Design the cover that closes the roof and back of an enclosed laboratory robot, with a rear window. 150 a year.

x runs from mid-width, y forward from the frame's rear faces, z up from the floor.
- Roof beam: top at z 1,813, y 678 to 778; M4 threads at y 728, x 0, ±360, ±720.
- Rear beam: z 1,405 to 1,687; M4 threads at z 1,455, same x.
- Corner posts: from x ±875 outward; M4 threads at x ±905, z 1,040 and 1,365.
- End plates: inner faces at x ±935. The end covers beyond them show the outline to match: back at y -2, top at z 1,815, bottom at z 850, corners of 35 mm radius.
- Front door: its top lip ends at y 787 and rises past the cover.
- Window pane: 1,690 x 330 x 4 mm, bonded inside, centred at z 1,237.

The roof may sag 4 mm under its own weight. Indoors, wiped clean.

Roof, back and bottom lip are one sheet, so there is no seam above the samples. It is 2 mm aluminium, laser-cut, bent on a press brake with a radius punch to the end covers' 35 mm radius and powder coated. At 1,867 mm wide it ends 1.5 mm inside each end plate's inner face; its front edge stops 3 mm short of the door's lip.

The roof spans 680 mm from the roof beam to the back. As a simply held strip, 2 mm sheet sags at most 3.2 mm under its own weight. Sag grows with the inverse square of thickness, so 1.5 mm would reach 5.7 mm.

The window is 300 mm high, from z 1,090 to 1,390, and widens from 1,550 to 1,650 mm. The pane overlaps it by at least 12 mm for the bond, and still fits below the rear beam and between the posts.

Below the lowest screws 190 mm of sheet hang free. The bottom edge therefore turns 70 mm forward, which stiffens it. Fourteen 4.5 mm holes match the frame's threads.

CAD program (build123d, mm):

```python
"""Hood. Here y runs rearward: the frame's rear faces, the brief's y 0, lie at y 398."""

from collections import namedtuple
from math import cos, radians, sin, tan
from build123d import *

SEAM = 935
BACK = 400
CORNER = 35
SKIN = 2
GAP = 3
BASE = 850
TOP = 1815
NOSE_Y, NOSE_Z = -522, 1133  # the front door's lower edge
DOOR_LEAN = 7.6
FLAP_LEAN = 7
CHIN_LEAN = 35
FLAP_FLAT = 159
EDGE = SEAM - GAP / 2  # covers end here
SLOPE = (TOP - NOSE_Z) / cos(radians(DOOR_LEAN))
BELLY = (NOSE_Y + FLAP_FLAT * sin(radians(FLAP_LEAN)), NOSE_Z - FLAP_FLAT * cos(radians(FLAP_LEAN)), 250)
UPPER_SIDE = [(BACK, BASE, CORNER), (BACK, TOP, CORNER), (NOSE_Y + SLOPE * sin(radians(DOOR_LEAN)), TOP, CORNER), (NOSE_Y, NOSE_Z, 100),
              BELLY, (BELLY[0] + (BELLY[1] - BASE) * tan(radians(CHIN_LEAN)), BASE, 70)]
WALL_Z = (1455, 1555, 1655)
BROW_Y, RAIL_HOLES = -330, range(-900, 901, 60)
BEAM_HOLES = RAIL_HOLES[1::2]  # a 120 mm pitch, of which the cover's screws use every third hole
UPRIGHT_WIDE = 60
UPRIGHT_Z = (1040, 1365)
DOOR_FLANGE = 42
Y = Vector(0, 1, 0)
Z = Vector(0, 0, 1)
HERE, SIDES = [Location()], (-1, 1)
Screws = namedtuple("Screws", "code places")
CLEARANCE = {2: 2.4, 2.5: 2.9, 3: 3.4, 4: 4.5, 5: 5.5, 6: 6.6, 8: 9}


def facing(way, points):
    """Places at the points, with z along the way."""
    return [Plane(p, z_dir=way).location for p in points]


HOOD_SCREWS = Screws("ISO7380 M4x8", [*facing(Z, [(x, BROW_Y, TOP) for x in BEAM_HOLES[1::3]]), *facing(Y, [(x, BACK, WALL_Z[0]) for x in BEAM_HOLES[1::3]]),
                                      *facing(Y, [(s * (SEAM - UPRIGHT_WIDE / 2), BACK, z) for s in SIDES for z in UPRIGHT_Z])])
CUT, HANGING, STANDING = Mode.SUBTRACT, (Align.CENTER, Align.CENTER, Align.MAX), (Align.CENTER, Align.CENTER, Align.MIN)


def outline(corners):
    """A face through corners (x, y) or (x, y, radius)."""
    face = Face(Wire.make_polygon([c[:2] for c in corners]))
    for x, y, radius in (c for c in corners if c[2:] and c[2]):
        face = face.fillet_2d(radius, [face.vertices().sort_by_distance((x, y, 0))[0]])
    return face


def inset(corners, by, least=0, closed=True):
    """The corners moved to the left of their run, with radii that stay concentric or keep the least size."""
    points, moved = [Vector(c[:2]) for c in corners], []
    for k, (corner, p) in enumerate(zip(corners, points)):
        runs = [(p - points[k - 1]).normalized(), (points[(k + 1) % len(points)] - p).normalized()]
        if not closed and k in (0, len(points) - 1):
            runs = [runs[k == 0]] * 2
        a, b = (Z.cross(run) for run in runs)
        q, turn = p + (a + b) * (by / (1 + a.dot(b))), 1 if runs[0].cross(runs[1]).Z > 0 else -1
        moved.append((q.X, q.Y, max(corner[2] - by * turn, least) if corner[2:] else 0))
    return moved


def mirrored(corners):
    """A symmetric outline from its right half."""
    return [*corners, *((-c[0], *c[1:]) for c in reversed(corners))]


def prism(plane, corners, start, end, mode=Mode.ADD):
    """Sketches the outline on the plane and extrudes it from start to end along the normal."""
    with BuildSketch(plane.offset(start)) as sketch:
        add(outline(corners))
    extrude(sketch.sketch, end - start, dir=plane.z_dir, mode=mode)


def rod(d, start, end, places=HERE, mode=Mode.ADD):
    with Locations(*(p * Pos(0, 0, min(start, end)) for p in places)):
        Cylinder(d / 2, abs(end - start), align=STANDING, mode=mode)


def holes(d, depth, places):
    rod(d, -depth, 0, places, CUT)


def size(screws):
    return map(float, screws.code.split(" M")[1].split("x"))


def cleared(*patterns):
    for screws in patterns:
        d, length = size(screws)
        holes(CLEARANCE[d], length, screws.places)
        if "10642" in screws.code:
            with Locations(*screws.places):
                Cone(d / 2, 1.12 * d, 0.62 * d, align=HANGING, mode=CUT)


def folded(plane, path, start, end, thick=SKIN):
    """Sheet whose outside follows the path, with its thickness to the left."""
    prism(plane, [*path, *reversed(inset(path, thick, closed=False))], start, end)


UPPER_REAR_LIGHT = mirrored([(775, 1090, 60), (825, 1390, 10)])

with BuildPart() as hood:
    folded(Plane.YZ, [(BACK - 70, BASE), (BACK, BASE, CORNER), (BACK, TOP, CORNER), (UPPER_SIDE[2][0] + DOOR_FLANGE + GAP, TOP)], -EDGE, EDGE)
    prism(Plane.XZ, UPPER_REAR_LIGHT, -BACK, SKIN - BACK, CUT)
    cleared(HOOD_SCREWS)

result = hood.part
```
